Your part takes the drive from a toy motor's main wheel to its crankshaft.

Datum: the motor's middle, counted toward the key along the crankshaft.
- The main wheel is steel, 0.6 mm thick, with 50 teeth of module 0.5, 20 degrees and profile shift -0.4. It runs 17 mm from the crankshaft, between 2.5 and 3.1 mm, with 0.25 mm of float each way, its arbor's included.
- The shaft is 2.5 mm, with a knurl of 2.6 mm over its crests. A 4 mm collar has its face at 4.4 mm; the part goes on from the other end. The shaft floats 0.15 mm each way.
- A fixed cup round the main wheel's axis, 26 mm across, ends at 0.3 mm and must not be touched.

Torque is 43 N mm with the crank blocked; speed is up to 70 rpm, with light oil. It must never slip on the shaft. We build 100,000 motors a year.

A centre distance of 17 mm and a wheel of 50 teeth at module 0.5 leave 18 teeth. A shift of +0.4 balances the wheel's -0.4 and gives the pinion the thicker teeth. It is 10.4 mm over the tips.

That is large enough to reach over the fixed cup, so the pinion has to stay beyond the cup's end at 0.3 mm. Pressed against the collar at 4.4 mm, a length of 3.6 mm ends at 0.8 mm, 0.5 mm clear, or 0.35 mm when the shaft has floated toward the cup. The wheel needs only 1.4 mm of this with its float and the shaft's; the rest gives the knurl a long grip.

I choose free-cutting brass. It turns and hobs quickly, runs well against the steel wheel, and is soft enough for the steel knurl to bite into. The bore is 2.5 mm, 0.1 mm under the crests, with a 0.3 mm lead-in at the end that meets the collar. The teeth carry 43/4.5 = 9.6 N.

The model, in CadQuery:

```python
"""Crank pinion.

z = 0 is its free end, 0.8 mm from the motor's middle; z counts toward the key, and the collar is at z = 3.6.
"""

import math
import cadquery as cq

LEAD_IN = 0.3
MODULE, SHIFT, BACKLASH = 0.5, 0.4, 0.08
CRANK_TEETH = 18
PINION_L = 3.6
SHAFT_D = 2.5


def polar(radius, angle):
    return radius * math.cos(math.radians(angle)), radius * math.sin(math.radians(angle))


def tip_radius(teeth, shift):
    return MODULE * (teeth / 2 + 1 + shift)


def gear_outline(teeth, shift):
    """Involute teeth of 20 degrees, one of them on the x axis."""
    pressure = math.radians(20)
    base, root, tip = MODULE * teeth / 2 * math.cos(pressure), MODULE * (teeth / 2 + shift - 1.25), tip_radius(teeth, shift)

    def half(r):
        roll = math.acos(min(base / r, 1))
        return math.degrees((math.pi / 2 + 2 * shift * math.tan(pressure) - BACKLASH / MODULE) / teeth + math.tan(pressure) - pressure - math.tan(roll) + roll)

    middle, pitch = (base + tip) / 2, 360 / teeth
    gear = cq.Workplane("XY").moveTo(*polar(root, -half(base)))
    for k in range(teeth):
        a = k * pitch
        if k > 0:
            gear = gear.lineTo(*polar(root, a - half(base)))
        gear = (
            gear.lineTo(*polar(base, a - half(base)))
            .threePointArc(polar(middle, a - half(middle)), polar(tip, a - half(tip)))
            .lineTo(*polar(tip, a + half(tip)))
            .threePointArc(polar(middle, a + half(middle)), polar(base, a + half(base)))
            .lineTo(*polar(root, a + half(base)))
        )
    return gear.close()


result = (
    gear_outline(CRANK_TEETH, SHIFT)
    .extrude(PINION_L)
    .faces(">Z")
    .workplane(origin=(0, 0, PINION_L))
    .cskHole(SHAFT_D, SHAFT_D + 2 * LEAD_IN, 90)
)
```
